- Closes the input side of a strain-wave reducer in a robot's shoulder and carries the belt-driven shaft. One per arm, 400 arms a year.
- Datum: the reducer's outer face, outward positive.
- Reducer: flange 93 mm, bore 52, six M5 clearance holes on an 82 circle. An O-ring in its face needs a flat to seal on. The wave generator turns from −11 inward.
- Shaft bearing 12 × 28 × 8 from −3 to 5. It must hold the shaft endwise in both directions.
- Lip seal 16 × 28 × 5, from −10.5 to −5.5, keeps the grease in.
- The pulley begins at 8.
- The belt puts about 180 N on the bearing, at up to 6,000 rpm.

Everything here must run true to one axis, so the part is turned from 6061. Bearing seat, pilot and sealing face come from a single chucking, and only the six 5.5 mm holes are drilled afterwards, in a jig.

The pilot, 51.96 mm, centres the cap in the reducer's 52 mm bore. It ends at −10.5, half a millimetre short of the wave generator. The flange is 93 mm across and 7.5 mm thick, which leaves 0.5 mm to the pulley. Its flat underside squeezes the O-ring.

One straight bore of 28.01 mm takes both seal and bearing from the inside. The bearing rests against a lip, 1.5 mm high and 2.5 mm thick, at the outer end. A circlip groove, 29.4 mm across and 1.3 mm wide, lies directly behind it. Lip and circlip hold the shaft endwise without glue, so the bearing can be renewed.

CAD program (CadQuery, mm):

```python
"""Shoulder input cap. Its z counts outward from the reducer's seat, which lies 8 mm inward of the reducer's outer face."""

import cadquery as cq

LEAD_IN = 0.5
FIT = 0.04  # a pilot is so much smaller than its seat
SNUG = 0.01
CLEARANCE = {3: 3.4, 4: 4.5, 5: 5.5, 6: 6.6, 10: 11}
FLANGE, THICK, CIRCLE, SCREW, WAVE = 93, 8, 82, 5, 49
CUP_SCREWS = 6
WAVE_Z = (-12.5, -3)
STAGE_2_AT = 16  # the driven pulley from the reducer's seat
INPUT_BEARING = (12, 28, 8)  # 6001, in the input cap: it takes the belt and locates the shaft
CLIP_GROOVE, CLIP_WIDE = 29.4, 1.3  # a circlip: its groove across and wide
CAP_TOP = STAGE_2_AT - 0.5  # an input cap's outer face, from the reducer's seat
SEAL_Z = WAVE_Z[1] + 0.5  # its inner face, where the lip seal begins
BEARING_Z = 5

BEARING_END = BEARING_Z + INPUT_BEARING[2]
CAP_LIP = 1.5
CAP_GROOVE_Z = BEARING_Z - CLIP_WIDE  # the bearing lies between this circlip and the cap's lip

seat = INPUT_BEARING[1] + SNUG
pilot = WAVE + 3 - FIT

flange = (
    cq.Workplane("XY", origin=(0, 0, THICK))
    .circle(FLANGE / 2)
    .extrude(CAP_TOP - THICK)
    .faces(">Z").edges().chamfer(LEAD_IN)
    .faces("<Z").edges().chamfer(0.3)
)

spigot = (
    cq.Workplane("XY", origin=(0, 0, SEAL_Z))
    .circle(pilot / 2)
    .extrude(THICK - SEAL_Z)
    .faces("<Z").edges().chamfer(LEAD_IN)
)

groove = (
    cq.Workplane("XY", origin=(0, 0, CAP_GROOVE_Z))
    .circle(CLIP_GROOVE / 2)
    .extrude(CLIP_WIDE)
)

# Bearing seat, open toward the reducer, with a lip at the outer face
cap = (
    flange.union(spigot)
    .faces("<Z").workplane(origin=(0, 0, SEAL_Z))
    .cboreHole(seat - 2 * CAP_LIP, seat, BEARING_END - SEAL_Z)
)
cap = cap.faces("<Z").edges(cq.selectors.RadiusNthSelector(0)).chamfer(LEAD_IN)
cap = cap.faces(">Z").edges(cq.selectors.RadiusNthSelector(0)).chamfer(0.3)

# Screws
cap = (
    cap.faces(">Z").workplane(origin=(0, 0, CAP_TOP))
    .polarArray(CIRCLE / 2, 0, 360, CUP_SCREWS)
    .hole(CLEARANCE[SCREW])
)

result = cap.cut(groove)
```
